Close the rear end of a hand-turned magnet carriage. The carriage slides on a Ø40 vacuum tube that passes through this part, and the part must never touch the tube.

Three pieces end in one plane, our datum:

- the outer sleeve, Ø62 outside and Ø59 inside;
- the aluminium magnet frame, Ø53.9, with three M2 threads, 7 mm deep, at 24.5 mm radius and 120° apart;
- between them, a loose steel yoke ring, 58.9 × 54.1 mm.

A loose plastic guide bush, Ø43.96 outside and Ø40.2 inside, sits in the frame's mouth. Yoke and bush must both stay in. With the bush's play, the frame can shift 0.12 mm sideways on the tube.

Operators push the carriage with a hand against this end: up to 315 N if they force it while it is locked. Nothing may catch the hand. The tube's closed end is 30.5 mm behind the datum when the carriage is fully back. Room air, with bakes at 230 °C. Sixty a year.

One flat ring covers all the loose pieces. It is turned from S235 and nickel plated, since bare mild steel would rust in room air and under hands.

The Ø41 bore is set from both sides. It clears the tube by 0.5 mm all round, well over the 0.12 mm that the frame can shift, and still overlaps the bush by 1.5 mm. The outside is Ø62, flush with the sleeve, so it covers the yoke and leaves no rim to catch or pull on. Both edges of the outer face have 0.3 mm chamfers.

The hand's 315 N presses the plate flat against frame and sleeve, so the screws do not carry it. They only keep yoke and bush in, and three M2 are enough. Their heads are countersunk flush, which also centres the plate on the frame. The plate is 2 mm thick: the countersinks take 1 mm and leave 1 mm of straight hole beneath. M2 × 8 screws then reach 6 mm into the 7 mm threads.

The part in build123d (millimetres):

```python
"""End plate. Its outer face lies at z = 0 and its inner face, at z = 2, on the datum; z points into the carriage."""

from build123d import *

EDGE = 0.3
LEAD_IN = 0.5
SCREW_PLAY = 0.2  # close clearance holes, ISO 273
PLATE_SCREW_M, PLATE_SCREW_L, PLATE_SCREW_HEAD_D = PLATE_SCREW = 2, 8, 3.8  # DIN 963
HEAD_RIM = 0.2
CAP_BORE = 41
CAP_SCREW_ANGLES = (90, 210, 330)
REAR_D = 62
PLATE_T = 2
RIB_R = 24.5
PLATE_SCREW_ANGLES = CAP_SCREW_ANGLES
UP = (Align.CENTER, Align.CENTER, Align.MIN)
FLIP = Rot(180, 0, 0)


def axial(r, z, angles, back=False):
    """Places on a circle, their z along the axis (or against it)."""
    return [Rot(0, 0, a) * Pos(r, 0, z) * (FLIP if back else Location()) for a in angles]


def half_section(*corners):
    """Half the section of a turned piece, from (diameter, z) corners."""
    with BuildSketch(Plane.XZ) as section:
        with BuildLine():
            Polyline([(d / 2, z) for d, z in corners], close=True)
        make_face()
    return section.sketch


def rims(piece, *circles):
    """The round edges of a piece at the given (diameter, z)."""
    return [e for e in piece.edges().filter_by(GeomType.CIRCLE)
            if any(abs(2 * e.radius - d) < 1e-4 and (e.arc_center - Vector(0, 0, z)).length < 1e-4 for d, z in circles)]


def countersunk_hole(screw, depth):
    """The room of a clearance hole with a 90 degree seat for a head whose top lies at z = 0."""
    m, _, head_d = screw
    clear, mouth = m + SCREW_PLAY, head_d + 2 * (HEAD_RIM + LEAD_IN)
    with BuildPart() as hole:
        revolve(half_section((0, LEAD_IN), (mouth, LEAD_IN), (clear, LEAD_IN - (mouth - clear) / 2), (clear, -depth), (0, -depth)), Axis.Z)
    return hole.part


seat = countersunk_hole(PLATE_SCREW, PLATE_SCREW_L)
with BuildPart() as plate:
    Cylinder(REAR_D / 2, PLATE_T, align=UP)
    Hole(CAP_BORE / 2)
    chamfer(rims(plate, (REAR_D, 0), (CAP_BORE, 0)), EDGE)
    with Locations(axial(RIB_R, 0, PLATE_SCREW_ANGLES, back=True)):
        add(seat, mode=Mode.SUBTRACT)

result = plate.part
```
